- Couples a swinging arm to the notched wheel of an indexing table. It must push the wheel, brake it, and slip out on the return.
- Axes: origin at the wheel's centre, x out through the notch, y across it.
- Notch: 12 mm wide, 7.5 mm deep, in a rim of 70 mm radius. The wheel is pushed toward −y.
- Pivot: 14 mm pin at (66.5, −62), 9.2 mm long.
- Spring: 6 mm outside, 9 to 14 N, pressing inward at (72, −30). Its block stands beyond x 86, from y −44 to −19.
- On station a lock bolt's lug, 6 mm in radius, presses in to 82 mm from the centre at −104°. This must free the pawl for the return while it still pushes.
- Load: 3.3 kN at the tooth, for millions of steps.
- In oil. 300 needed yearly.

Three states decide the shape: fully down, half lifted and out. The tooth is 9.8 mm wide in the 12 mm notch. Its driving face is crowned to 15 mm radius, so it still bears properly when the pawl is tilted. The back has a square land 2 mm high, which brakes the wheel, and a 45° ramp below it.

A tail reaches round the wheel to the lug. Its track is an arc of 82 mm about the wheel's centre when the pawl is lifted 3°. In that position the land is out of the notch and the crown still in it, and the ramp lets the pawl escape on the return.

The tooth's root has a 3.5 mm radius against fatigue. Past the spring's block the back rises by 6 mm and deepens the section behind the tooth. The spring's pocket is 2 mm longer than wide, so the pawl swings clear of the coil.

It is milled from O1 tool steel, 9 mm thick, hardened and ground.

The part in build123d (millimetres):

```python
"""Drive pawl."""

import functools
import math
from build123d import *

LEAD = 0.5  # lead-in chamfer
WHEEL_R = 70
NOTCH_W = 12
NOTCH_DEPTH = 7.5
TOOTH_ANGLE = 14  # degrees from the notch, toward -y, to the line that TAIL_ANGLES are counted from
PAWL_T = 9
PAWL_BORE = 14
PAWL_LIFT = 3
PAWL_CLEAR = 7.5
TOOTH_W, CROWN_R, CROWN_X, LAND_H = 9.8, 15, 64.6, 2  # the drive pawl's tooth: its crowned face, and the square land on its back
DRIVE_PIVOT, DRIVE_BOSS_R, DRIVE_SPRING = (66.5, -62), 14, (72, -30)  # along and across the notch
HOOK_ROOT, HOOK_RISE, HOOK_Y = 3.5, 6, -16  # the tooth's root radius; past the spring's block the pawl's back rises at 45 degrees
TAIL_GAP, TAIL_ANGLES = 0.5, (-35, -62, -98)  # to the wheel; root, start of the track, tip
PAWL_SPRING = dict(wire=0.7, outer=6, active_coils=17, free_length=31, fitted_length=20)  # 9 to 14 N
POCKET_PLAY = 0.5
POCKET_SWING = 2  # a pawl's pocket is so much longer than wide, and swings clear of its spring
DRIVE_POCKET = DRIVE_SPRING
LUG_R = 6
LUG_Y = -88
DOWN = (Align.CENTER, Align.CENTER, Align.MAX)


def turned(point, degrees, about=(0, 0)):
    c, s, x, y = math.cos(math.radians(degrees)), math.sin(math.radians(degrees)), point[0] - about[0], point[1] - about[1]
    return about[0] + c * x - s * y, about[1] + s * x + c * y


def polar(radius, degrees):
    return turned((radius, 0), degrees)


def from_below(points, z):
    return [Location((x, y, z), (180, 0, 0)) for x, y in points]


def hole(*steps, lead=0.0):
    """Sinks a hole of (diameter, depth) steps, widest first, with a lead-in at its mouth."""
    for d, depth in steps:
        Cylinder(d / 2, depth, align=DOWN, mode=Mode.SUBTRACT)
    if lead:
        Cone(steps[0][0] / 2, steps[0][0] / 2 + lead, lead, align=DOWN, mode=Mode.SUBTRACT)


BELLY_R, PAWL_CORNER, PAWL_ROOT = WHEEL_R + 3, 1.8, 2.6


def drive_pawl_outline():
    """Tooth, boss and tail about the pivot.

    The tooth drives with its crowned face and brakes with the square land on its back, under which lies a ramp. Half lifted, the land is
    out of the notch, the crown is still in it, and the tail's track is an arc about the spindle, under the lock bolt's lug.
    """
    track, inner = -LUG_Y - LUG_R, WHEEL_R + TAIL_GAP
    own = lambda x, y: (x - DRIVE_PIVOT[0], y - DRIVE_PIVOT[1])
    tail = lambda r, angle, lift: turned(own(*polar(r, angle - TOOTH_ANGLE)), lift)
    crown = lambda x: own(x, CROWN_R - NOTCH_W / 2 - math.sqrt(CROWN_R**2 - (x - CROWN_X) ** 2))
    root, start, tip = TAIL_ANGLES
    floor, back, heel = WHEEL_R - NOTCH_DEPTH, TOOTH_W - NOTCH_W / 2, polar(DRIVE_BOSS_R, -95)
    ridge = DRIVE_PIVOT[0] + DRIVE_BOSS_R + HOOK_RISE
    toe, land, corner = own(floor, back - NOTCH_DEPTH + LAND_H), own(WHEEL_R - LAND_H, back), own(ridge, back)
    shoulder, waist = own(ridge, HOOK_Y + HOOK_RISE), own(ridge - HOOK_RISE, HOOK_Y)
    knee, outer_tip, inner_tip = tail(track, start, PAWL_LIFT), tail(track, tip, PAWL_LIFT), tail(inner, tip, PAWL_CLEAR)
    with BuildSketch() as outline:
        with BuildLine():
            ThreePointArc(crown(BELLY_R), crown(CROWN_X), crown(floor))
            Polyline(crown(floor), toe, land, corner, shoulder, waist, (DRIVE_BOSS_R, 0))
            RadiusArc((DRIVE_BOSS_R, 0), heel, DRIVE_BOSS_R)
            Line(heel, knee)
            RadiusArc(knee, outer_tip, track)
            Line(outer_tip, inner_tip)
            RadiusArc(inner_tip, tail(inner, root, PAWL_CLEAR), -inner)
            RadiusArc(tail(inner, root, PAWL_CLEAR), crown(BELLY_R), -BELLY_R)
        make_face()
        for at, radius in ((crown(BELLY_R), HOOK_ROOT), (crown(floor), PAWL_CORNER), (toe, PAWL_CORNER), (land, PAWL_CORNER / 2), (corner, 3 * PAWL_CORNER),
                           (shoulder, 3 * PAWL_CORNER), (waist, 3 * PAWL_CORNER), (knee, 10 * PAWL_ROOT), (heel, PAWL_ROOT), (outer_tip, PAWL_CORNER), (inner_tip, PAWL_CORNER)):
            fillet(outline.vertices().sort_by_distance(at)[0], radius)
    return outline.sketch


PAWL_POCKET_D = PAWL_SPRING["outer"] + POCKET_PLAY


def pawl_pocket(pivot, seat, back):
    """The mouth of the spring's pocket, on the pawl's back."""
    with BuildSketch(Plane.YZ.offset(back)) as pocket:
        with Locations((seat[1] - pivot[1], PAWL_T / 2)):
            SlotCenterToCenter(POCKET_SWING, PAWL_POCKET_D)
    return pocket.sketch


def pawl(outline, pivot, seat, back):
    with BuildPart() as lever:
        extrude(outline, PAWL_T, dir=(0, 0, 1))
        with Locations(*from_below([(0, 0)], 0)):
            hole((PAWL_BORE, PAWL_T), lead=LEAD)
        extrude(pawl_pocket(pivot, seat, back), seat[0] - pivot[0] - back, mode=Mode.SUBTRACT)
    return lever.part


@functools.cache
def make_drive_pawl():
    return pawl(drive_pawl_outline(), DRIVE_PIVOT, DRIVE_POCKET, DRIVE_BOSS_R)


result = make_drive_pawl()
```
